Four of these push up the platform of a rack-carrying vehicle, 480 a year. Heights are from the top of the rubber cushion that each stands on, when lowered.

- Platform: underside at 112, with a recess 40.4 wide and 3.5 deep. Four M8 screws on a 58 circle come 14 mm down.
- Guide: a plastic bush of 80 bore, from 57 to 91.5. Its underside is 90 wide and must stop the ram after 52 mm of travel; the working stroke is 50.
- Clocking: a 4 mm pin in the bush, at 86.5, with its tip 37.8 from the axis. The M8 screws lie at 45° to it.
- Below: a ball nut 40 in diameter rises to 35 and needs 0.5 mm of float all round. Six M5 screws on a 51 circle, at ±45°, ±90° and ±135° from the pin, reach 9.5 mm in.
- The 25 mm lead screw rises to 98.

Load: 2.4 kN down and 270 N sideways. Indoors, dry.

The guide and the nut set the diameters here, not strength. Even round the nut, the tube has about 3,500 mm² of section, so 2.4 kN gives 0.7 MPa. Aluminium 6061-T6 is therefore enough. The ram is turned from bar and anodised, because it slides in plastic.

The outside is 79.8 mm, which leaves 0.2 mm of play in the bush. A 90 × 5 mm collar at the foot meets the bush after exactly 52 mm. Inside, a 41 mm bore, 37 mm deep, gives the nut its float and 2 mm above it. A 30 mm bore runs on through and clears the screw.

On top, a 40 mm spigot, 3 mm high, centres the platform, so the M8 screws only clamp. The groove for the pin is 5 mm wide and runs down to 27.5 mm. At full travel the pin's lower side is at 32.5, so it never becomes the stop.

The part in FreeCAD (millimetres):

```python
"""Ram."""

import math
import FreeCAD as App
import Part
from FreeCAD import Vector

RAM_CIRCLE = 58
RAM_SPIGOT = (40, 3)
NUT_D, NUT_L, NUT_FLANGE, NUT_CIRCLE, NUT_ANGLES = 40, 51, (62, 10), 51, (45, 90, 135, 225, 270, 315)  # DIN 69051 nut 2505
RAM_D, RAM_L, RAM_COLLAR, RAM_BORE, RAM_PLAY = 80, 112, (90, 5), 30, 0.2
CUSHION = (70, 6)
NUT_FLOAT = 1
RAM_GROOVE = (5, 2.5, 82)
PITCH = {3: 0.5, 4: 0.7, 5: 0.8, 6: 1, 8: 1.25, 10: 1.5}
CORE = {3: 2.5, 4: 3.3, 5: 4.2, 6: 5, 8: 6.8, 10: 8.5}
UP, DOWN = Vector(0, 0, 1), Vector(0, 0, -1)


def polar(circle, angles):
    return [(circle / 2 * math.cos(math.radians(a)), circle / 2 * math.sin(math.radians(a))) for a in angles]


def ring(circle, count=4, start=45):
    return polar(circle, [start + k * 360 / count for k in range(count)])


def holes(part, spots, d, depth, z, direction):
    """Plain holes, from a face at height z into the part."""
    return part.cut([Part.makeCylinder(d / 2, depth, Vector(x, y, z), direction) for x, y in spots])


def blind_taps(part, spots, thread, depth, z, direction):
    part = holes(part, spots, thread, depth, z, direction)
    return holes(part, spots, CORE[thread], depth + 3 * PITCH[thread], z, direction)


def turn(outline):
    """Revolves an outline of (diameter, z) about z."""
    points = [Vector(d / 2, 0, z) for d, z in outline]
    face = Part.Face(Part.makePolygon(points + points[:1]))
    return face.revolve(Vector(0, 0, 0), UP, 360)


RAM_TOP, RAM_SEAT = RAM_L + RAM_SPIGOT[1], NUT_L - NUT_FLANGE[1] - CUSHION[1] + 2
RAM_OUTSIDE = [(RAM_SPIGOT[0] - 2, RAM_TOP), (RAM_SPIGOT[0], RAM_TOP - 1), (RAM_SPIGOT[0], RAM_L), (RAM_D - RAM_PLAY - 2, RAM_L),
               (RAM_D - RAM_PLAY, RAM_L - 2), (RAM_D - RAM_PLAY, RAM_COLLAR[1]), RAM_COLLAR, (RAM_COLLAR[0], 0)]
RAM_INSIDE = [(NUT_D + NUT_FLOAT + 1, 0), (NUT_D + NUT_FLOAT, 0.5), (NUT_D + NUT_FLOAT, RAM_SEAT), (RAM_BORE, RAM_SEAT), (RAM_BORE, RAM_TOP)]
NUT_SCREWS, NUT_TAP, RAM_TAPS, RAM_TAP = polar(NUT_CIRCLE, NUT_ANGLES), 12, ring(RAM_CIRCLE), 17

width, depth, length = RAM_GROOVE
p = turn(RAM_OUTSIDE + RAM_INSIDE)
p = blind_taps(p, RAM_TAPS, 8, RAM_TAP, RAM_L, DOWN)
p = blind_taps(p, NUT_SCREWS, 5, NUT_TAP, 0, UP)

# groove with a round lower end, open at the top
x, end = RAM_D / 2, RAM_L - length
a, b = Vector(x, -width / 2, RAM_TOP), Vector(x, -width / 2, end)
c, d = Vector(x, width / 2, end), Vector(x, width / 2, RAM_TOP)
groove = Part.Wire([
    Part.LineSegment(a, b).toShape(),
    Part.Arc(b, Vector(x, 0, end - width / 2), c).toShape(),
    Part.LineSegment(c, d).toShape(),
    Part.LineSegment(d, a).toShape(),
])
p = p.cut(Part.Face(groove).extrude(Vector(-depth, 0, 0)))

result = p
Part.show(result)
```
